- Middle block of a motorcycle brake modulator: houses two control valves and feeds them lever pressure.
- Datum, mm: x=0 at the plate's face, y from the underside, z from the middle. Pairs are (y,z).
- Plate at x=0, 110×104: lever passages (52,±44.5); screws M4 (5/99,±50), M6 (82,0), M5 (42.5,±46).
- Pump block at x=−67: M5 ties (86,±39.5), (68,0); 4 mm dowels (63,±41); wheel pressure enters (66,±9).
- Motors Ø42 (26,±24), each with an O-ring round its can at x=−17; tails with terminals ending at x=−7.
- Valves (69,±25): coil Ø34 to x=−37 with a Ø3.8 pin at (82,±25), tube foot Ø17.5 to −44, spring washer Ø9 at −59.5, sealed rod Ø4 to −67.
- Residual pistons Ø12 (80.5,±9.5), x=−67 to −47.5.
- On top, z=±25: lever lines M10×1 at x=−55.5; metering cylinders M14×1 at x=−30, each with an M6 bleeder.
- Wheel sensors M8×1 (52,±7.5).
- DOT 4, 180 bar; spray.
- 56,000 yearly.

Drillings at 180 bar run close together, so the block is wrought 6061-T6, where no pores can join them. An L-shaped extrusion, milled all over, already leaves out most of the room for the motors.

A flange carries the plate and an overhang reaches the pump block above the motors. The overhang is hollowed to 22.5 mm radius round each motor axis, which clears the can by 1.5 mm and leaves 3 mm to the coil pocket.

A tray 12 mm deep, with a 4.5 mm rim, gives coils, motor tails and sensors one dry room behind a single seal groove. The O-rings on the motor cans close their 42.3 mm openings in its floor. Tube seat, spring room, rod seal recess and rod guide all open toward the tray on one axis, so one clamping can cut them in line.

The lever passage drops into the top of the spring room, so it both feeds and bleeds it. Raised pads, 113 mm above the underside, give the metering threads their depth. Two drillings in each channel have 5 mm seats for plugs at their mouths.

CAD program (FreeCAD, mm):

```python
"""Valve body."""

import math

import FreeCAD as App
import Part
from FreeCAD import Vector

SIDES = (1, -1)
TO_PUMP, TO_BOX, UP, DOWN = (-1, 0, 0), (1, 0, 0), (0, 1, 0), (0, -1, 0)
WIDTH, HEIGHT, CORNER = 110, 104, 2.5
HALF = WIDTH / 2
FLANGE_X, SHOULDER_X, JOINT_X = -22, -17, -67
MOTOR_Y, MOTOR_Z, MOTOR_D = 26, 24, 42
VALVE_Y, VALVE_Z = 69, 25
CORNER_SCREWS = [(y, s * (HALF - 5)) for y in (5, HEIGHT - 5) for s in SIDES]
RUN = 0.04
LEAD = 0.4
GROOVE_W = 2
GROOVE_H = 1.2
FACE_SEAT = 1.15
BACK_UP_T = 0.8
FINE_GROOVE_W = 1.4
SMALL_RING = 7
CORD = 1.5
EXPANDER_D, EXPANDER_L = 5, 5.5  # plugs that close the cross drillings
TRAY_DEPTH, TRAY_RIM, TRAY_R = 12, 4.5, 18
SEAL_INSET = 1.4
SEAL_GROOVE_W = 2.2
SEAL_GROOVE_DEPTH = 1.3
FOOT_STEP_X, FOOT_STEP = -14, 1
STRIP_Y0, STRIP_Y1, FLANK_Z, FLANK_R = 43.5, 50.5, 46.5, 8.5
FLANK_TOP, LEDGE_Y, LEDGE_Z = 81, 99, 41
BELLY_Y, BELLY_R, FACET_ANGLE = 39.5, 22.5, 25
PAD_Y, PAD_Z0, PAD_Z1, PAD_R = 113, 10.5, 39.5, 12
VALLEY_X = -15
METER_X, COUPLING_X, GALLERY_Y = -30, -55.5, 96
LEVER_PORT_Y, LEVER_BOSS_D = 114, 21
TRANSFER_Y, TRANSFER_Z, TRANSFER_BOSS = 52, 44.5, 6.5
COIL_D, COIL_FLOOR, COIL_PIN = 34, -37, 13
FOOT_D, FOOT_FLOOR, SPRING_ROOM_D, SPRING_ROOM_END, SPRING_POCKET_D, SPRING_FLOOR = 17.5, -44, 13.7, -56.5, 9.2, -59.5
WHEEL_SENSOR_Y, WHEEL_SENSOR_Z = 52, 7.5
TAP_OFF_Y, TAP_OFF_Z = 66, 9  # wheel pressure crosses to its sensor here
TIE_SCREWS = [(86, 39.5), (86, -39.5), (68, 0)]  # M5 class 10.9, 8 kN each against 10.6 kN in all at 180 bar
PLATE_SCREW_Y = 82
FLANK_SCREW_Y = 42.5
FLANK_SCREW_Z = 46
FLANK_BOSS = 5
FLANK_SCREWS = [(FLANK_SCREW_Y, s * FLANK_SCREW_Z) for s in SIDES]
DOWELS = [(63, s * 41) for s in SIDES]
METER_NIPPLE, METER_NIPPLE_RISE, METER_NIPPLE_SPLAY = (-13, 108.5, 33), 38, 26
METER_FLOOR = 99.5
ROD_D = 4
ROD_SEAL_D = 5.65  # recess for the rod's O-ring, whose friction the control spring must beat
RESIDUAL_Y = 80.5
RESIDUAL_Z = 9.5
RESIDUAL_D = 12
RESIDUAL_HOME = -47.5
NIPPLE_PORT = 10


class Hole:
    def __init__(self, name, at, along, d, depth, how="drill", thread=None, lead=0):
        self.name, self.at, self.along = name, at, along
        self.d, self.depth, self.how = d, depth, how
        self.thread, self.lead = thread, lead


POINT = math.tan(math.radians(31))


def step(at, along, distance):
    return Vector(at) + Vector(along).normalize() * distance


def tapped(name, at, along, d, pitch, length, spare=None, how="drill"):
    return Hole(name, at, along, round(d - pitch, 2), length + (spare or 2.5 * pitch), how, (d, pitch, length), LEAD)


def passage(name, start, end, d, before=0):
    """A drilling from one point to another; on a slope it begins that far before the face."""
    along = Vector(end) - Vector(start)
    return Hole(name, step(start, along, -before), along, d, along.Length + before)


def plug_seat(at, along):
    return Hole("expander plug seat", at, along, EXPANDER_D, EXPANDER_L)


def nipple_port(at, along, bore_depth):
    """M6 port for a bleed screw; the edge of the small drilling is its seat."""
    return [tapped("bleed port M6", at, along, 6, 1, NIPPLE_PORT - 1.5, 1.5), Hole("bleed passage", at, along, 3, bore_depth)]


def line_port(name, at):
    return tapped(name + " line port M10x1", at, DOWN, 10, 1, 11.5, 1.5)


def ring_seat(at, along, ring):
    return Hole("O-ring seat", at, along, ring + 2 * CORD, FACE_SEAT, "mill")


def revolved(points):
    """A solid of revolution about z through (diameter, z) points, closed along the axis."""
    corners = [(d / 2, 0, z) for d, z in [(0, points[0][1]), *points, (0, points[-1][1])]]
    corners = [p for k, p in enumerate(corners) if p != corners[k - 1]]
    profile = Part.makePolygon([Vector(*p) for p in [*corners, corners[0]]])
    return Part.Face(profile).revolve(Vector(0, 0, 0), Vector(0, 0, 1), 360)


def drill(shape, holes):
    for h in holes:
        mouth = h.thread[0] if h.thread else h.d
        points = [(mouth + 2 * h.lead, 0), (mouth, h.lead)]
        if h.thread:
            points += [(mouth, h.thread[2]), (h.d, h.thread[2])]
        points += [(h.d, h.depth), (0, h.depth + h.d / 2 * POINT * h.how.startswith("drill"))]
        tool = revolved(points)
        tool.Placement = App.Placement(Vector(h.at), App.Rotation(Vector(0, 0, 1), Vector(h.along)))
        shape = shape.cut(tool)
    return shape


def outline(corners):
    """A face through (u, v) or (u, v, radius) corners."""
    points = [Vector(c[0], c[1], 0) for c in corners]
    spans = []
    for k, c in enumerate(corners):
        p = points[k]
        if len(c) > 2:
            r = c[2]
            a = (points[k - 1] - p).normalize()
            b = (points[(k + 1) % len(points)] - p).normalize()
            half = a.getAngle(b) / 2
            reach = r / math.tan(half)
            middle = p + (a + b).normalize() * (r / math.sin(half) - r)
            spans.append([p + a * reach, middle, p + b * reach])
        else:
            spans.append([p])
    edges = []
    for k, span in enumerate(spans):
        edges.append(Part.LineSegment(spans[k - 1][-1], span[0]).toShape())
        if len(span) > 1:
            edges.append(Part.Arc(*span).toShape())
    return Part.Face(Part.Wire(edges))


def mirrored(corners):
    """Closes half an outline about v = 0."""
    return [*corners, *[(c[0], -c[1], *c[2:]) for c in reversed(corners) if c[1]]]


def across(x):
    """Sketch plane square to x: u is y, v is z."""
    return App.Placement(Vector(x, 0, 0), App.Rotation(Vector(1, 1, 1), 120))


def level(y):
    """Sketch plane square to y: u is x, v is -z."""
    return App.Placement(Vector(0, y, 0), App.Rotation(Vector(1, 0, 0), -90))


def extruded(face, plane, amount):
    """The face laid on a sketch plane and extruded along its normal."""
    solid = face.extrude(Vector(0, 0, amount))
    solid.Placement = plane
    return solid


def meter_nipple(s):
    rise, splay = math.radians(METER_NIPPLE_RISE), math.radians(METER_NIPPLE_SPLAY)
    x, y, z = METER_NIPPLE
    return (x, y, s * z), (math.cos(rise) * math.cos(splay), math.sin(rise), s * math.cos(rise) * math.sin(splay))


def residual(s, x):
    return (x, RESIDUAL_Y, s * RESIDUAL_Z)


def strip_plug(s):
    """Mouth and direction of the slanted drilling from the facet under the strip to the lever port."""
    a, inset = math.radians(FACET_ANGLE), 5.4
    return (COUPLING_X, STRIP_Y0 - inset * math.sin(a), s * (HALF - inset * math.cos(a))), (0, math.cos(a), -s * math.sin(a))


def back(way):
    return tuple(-v for v in way)


def stack_outline(y0=0):
    return outline(mirrored([(y0, HALF - CORNER + y0), (CORNER, HALF), (HEIGHT - CORNER, HALF), (HEIGHT, HALF - CORNER)]))


def frame_outline(inset, radius):
    return outline(mirrored([(inset, HALF - inset, radius), (HEIGHT - inset, HALF - inset, radius)]))


def seal_band(width):
    """A band of this width along the tray seal's groove."""
    middle = SEAL_INSET + SEAL_GROOVE_W / 2
    outer, inner = [frame_outline(inset, TRAY_R + TRAY_RIM - inset) for inset in (middle - width / 2, middle + width / 2)]
    return outer.cut(inner)


def tray_outline():
    wall, r, screw_y = HALF - TRAY_RIM, TRANSFER_BOSS, FLANK_SCREW_Y - FLANK_BOSS
    boss = [(screw_y, wall, 4.5), (screw_y, FLANK_SCREW_Z - 2, 3), (TRANSFER_Y - r, TRANSFER_Z - r, r), (TRANSFER_Y + r, TRANSFER_Z - r, r - 0.1), (TRANSFER_Y + r, wall, 4.5)]
    screw_boss = [(HEIGHT - TRAY_RIM, r, 4.5), (PLATE_SCREW_Y - r, r, r - 0.1)]
    return outline(mirrored([(TRAY_RIM, wall, TRAY_R), *boss, (HEIGHT - TRAY_RIM, wall, TRAY_R), *screw_boss]))


def overhang():
    """The valve body over the motors, up to the ledge."""
    facet_z = HALF - (STRIP_Y0 - BELLY_Y) / math.tan(math.radians(FACET_ANGLE))
    belly = Part.makePolygon([Vector(BELLY_Y, 0, 0), Vector(BELLY_Y, facet_z, 0), Vector(STRIP_Y0, HALF, 0), Vector(STRIP_Y1, HALF, 0)])
    # hollow arc from the strip to the flank
    inset = FLANK_R * (1 - math.sqrt(0.5))
    cove = Part.Arc(Vector(STRIP_Y1, HALF, 0), Vector(STRIP_Y1 + inset, FLANK_Z + inset, 0), Vector(STRIP_Y1 + FLANK_R, FLANK_Z, 0))
    flank = Part.LineSegment(Vector(STRIP_Y1 + FLANK_R, FLANK_Z, 0), Vector(FLANK_TOP, FLANK_Z, 0))
    # arc tangent to the flank, down to the ledge
    run, drop = LEDGE_Y - FLANK_TOP, FLANK_Z - LEDGE_Z
    r, a = (run**2 + drop**2) / (2 * drop), math.atan2(drop, run)
    crown = Part.Arc(
        Vector(FLANK_TOP, FLANK_Z, 0),
        Vector(FLANK_TOP + r * math.sin(a), FLANK_Z - r * (1 - math.cos(a)), 0),
        Vector(LEDGE_Y, LEDGE_Z, 0),
    )
    ledge = Part.makePolygon([Vector(LEDGE_Y, LEDGE_Z, 0), Vector(LEDGE_Y, 0, 0), Vector(BELLY_Y, 0, 0)])
    wire = Part.Wire([*belly.Edges, cove.toShape(), flank.toShape(), crown.toShape(), *ledge.Edges])
    length = SHOULDER_X - JOINT_X
    half = extruded(Part.Face(wire), across(JOINT_X), length)
    half = half.cut(Part.makeCylinder(BELLY_R, length, Vector(JOINT_X, MOTOR_Y, MOTOR_Z), Vector(TO_BOX)))
    return half.fuse(half.mirror(Vector(0, 0, 0), Vector(0, 0, 1))).removeSplitter()


def pad_outline(s):
    """Plan of the raised pad that carries one coupling and one metering cylinder."""
    (x, y, z), splay = METER_NIPPLE, math.radians(METER_NIPPLE_SPLAY)
    foot = x + (y - HEIGHT - 1) * math.tan(math.radians(METER_NIPPLE_RISE)) / math.cos(splay)
    edge = lambda v: foot + (z - v) * math.tan(splay)
    corners = [(JOINT_X, PAD_Z0, PAD_R), (VALLEY_X, PAD_Z0), (edge(VALVE_Z), VALVE_Z), (edge(PAD_Z1), PAD_Z1), (JOINT_X, PAD_Z1, PAD_R)]
    return outline([(c[0], -s * c[1], *c[2:]) for c in corners])


def valley_outline():
    return outline(mirrored([(JOINT_X, PAD_Z0), (VALLEY_X, PAD_Z0, PAD_Z0 - 0.5)]))


def valve_body_holes():
    holes = [tapped("corner screw M4", (0, y, z), TO_PUMP, 4, 0.7, 12.5) for y, z in CORNER_SCREWS]
    holes += [tapped("plate screw M6", (0, PLATE_SCREW_Y, 0), TO_PUMP, 6, 1, 13)]
    holes += [tapped("flank screw M5", (0, y, z), TO_PUMP, 5, 0.8, 13) for y, z in FLANK_SCREWS]
    holes += [Hole("tie screw", (-TRAY_DEPTH, y, z), TO_PUMP, 5.5, -TRAY_DEPTH - JOINT_X) for y, z in TIE_SCREWS]
    holes += [Hole("dowel", (JOINT_X, y, z), TO_BOX, 4 + RUN, 6.5, "ream", lead=LEAD) for y, z in DOWELS]
    for s in SIDES:
        valve = lambda x: (x, VALVE_Y, s * VALVE_Z)
        sensor = (-TRAY_DEPTH, WHEEL_SENSOR_Y, s * WHEEL_SENSOR_Z)
        port, gallery = (COUPLING_X, LEVER_PORT_Y, s * VALVE_Z), (JOINT_X, GALLERY_Y, s * VALVE_Z)
        nipple, out = meter_nipple(s)
        holes += [
            Hole("motor tail opening", (FLANGE_X, MOTOR_Y, s * MOTOR_Z), TO_BOX, MOTOR_D + 0.3, -TRAY_DEPTH - FLANGE_X, "mill", lead=0.6),
            Hole("coil pocket", valve(-TRAY_DEPTH), TO_PUMP, COIL_D + 1, -TRAY_DEPTH - COIL_FLOOR, "mill"),
            Hole("pole tube seat", valve(COIL_FLOOR), TO_PUMP, FOOT_D, COIL_FLOOR - FOOT_FLOOR, "bore", lead=LEAD),
            Hole("spring room", valve(FOOT_FLOOR), TO_PUMP, SPRING_ROOM_D, FOOT_FLOOR - SPRING_ROOM_END, "flat"),
            Hole("spring pocket", valve(SPRING_ROOM_END), TO_PUMP, SPRING_POCKET_D, SPRING_ROOM_END - SPRING_FLOOR, "flat"),
            Hole("rod seal recess", valve(SPRING_FLOOR), TO_PUMP, ROD_SEAL_D, FINE_GROOVE_W, "flat"),
            Hole("rod guide", valve(SPRING_FLOOR - FINE_GROOVE_W), TO_PUMP, ROD_D + RUN, SPRING_FLOOR - FINE_GROOVE_W - JOINT_X, "ream"),
            Hole("residual seal recess", residual(s, JOINT_X), TO_BOX, RESIDUAL_D + 2 * GROOVE_H, GROOVE_W + BACK_UP_T, "bore", lead=0.3),
            Hole("residual piston room", residual(s, JOINT_X), TO_BOX, RESIDUAL_D + 0.5, RESIDUAL_HOME - JOINT_X, "flat"),
            passage("lever pressure to the residual piston", step(port, (0, 0, s), 3), (COUPLING_X, RESIDUAL_Y + 2.5, s * (RESIDUAL_Z + 3.5)), 3),
            Hole("coil pin", (COIL_FLOOR, VALVE_Y + COIL_PIN, s * VALVE_Z), TO_PUMP, 4, 3.5),
            tapped("sensor port M8x1", sensor, TO_PUMP, 8, 1, 8),
            ring_seat((0, TRANSFER_Y, s * TRANSFER_Z), TO_PUMP, SMALL_RING),
            Hole("lever pressure to the plate", (0, TRANSFER_Y, s * TRANSFER_Z), TO_PUMP, 4, -COUPLING_X),
            plug_seat(gallery, TO_BOX),
            Hole("gallery", gallery, TO_BOX, 3, METER_X + 3 - JOINT_X),
            line_port("lever", port),
            Hole("lever passage", port, DOWN, 4, LEVER_PORT_Y - VALVE_Y - 3),  # into the top of the spring room, which it feeds and bleeds
            tapped("metering port M14x1", (METER_X, PAD_Y, s * VALVE_Z), DOWN, 14, 1, PAD_Y - METER_FLOOR - 1.5, 1.5, "flat"),
            Hole("metering feed", (METER_X - 4, METER_FLOOR, s * VALVE_Z), DOWN, 3, METER_FLOOR - GALLERY_Y),
            *nipple_port(nipple, back(out), 20.5),
            plug_seat(*strip_plug(s)),
            Hole("lever pressure to the strip", *strip_plug(s), 4.2, 58),
            passage("wheel pressure to its sensor", (JOINT_X, TAP_OFF_Y, s * TAP_OFF_Z), step(sensor, TO_PUMP, 10.5), 4, 1),
        ]
    return holes


body = extruded(stack_outline(), across(FOOT_STEP_X), -FOOT_STEP_X)
body = body.fuse(extruded(stack_outline(FOOT_STEP), across(FLANGE_X), FOOT_STEP_X - FLANGE_X))
body = body.cut(Part.makeBox(SHOULDER_X - FLANGE_X, HEIGHT, WIDTH, Vector(FLANGE_X, STRIP_Y1, -HALF)))
body = body.fuse(overhang()).removeSplitter()
body = body.fuse(Part.makeBox(SHOULDER_X - METER_X, HEIGHT - LEDGE_Y, 2 * PAD_Z0, Vector(METER_X, LEDGE_Y, -PAD_Z0))).removeSplitter()
body = body.cut(extruded(valley_outline(), level(LEDGE_Y), HEIGHT - LEDGE_Y))
for s in SIDES:
    at, out = meter_nipple(s)
    pad = extruded(pad_outline(s), level(LEDGE_Y), PAD_Y - LEDGE_Y)
    pad = pad.cut(Part.makeCylinder(100, 100, Vector(at), Vector(out)))
    body = body.fuse(pad).removeSplitter()
for s in SIDES:
    boss = Part.makeCylinder(LEVER_BOSS_D / 2, LEVER_PORT_Y - PAD_Y, Vector(COUPLING_X, PAD_Y, s * VALVE_Z), Vector(UP))
    body = body.fuse(boss).removeSplitter()
body = body.cut(extruded(tray_outline(), across(0), -TRAY_DEPTH))
body = body.cut(extruded(seal_band(SEAL_GROOVE_W), across(0), -SEAL_GROOVE_DEPTH))
body = drill(body, valve_body_holes())

result = body.removeSplitter()
Part.show(result)
```
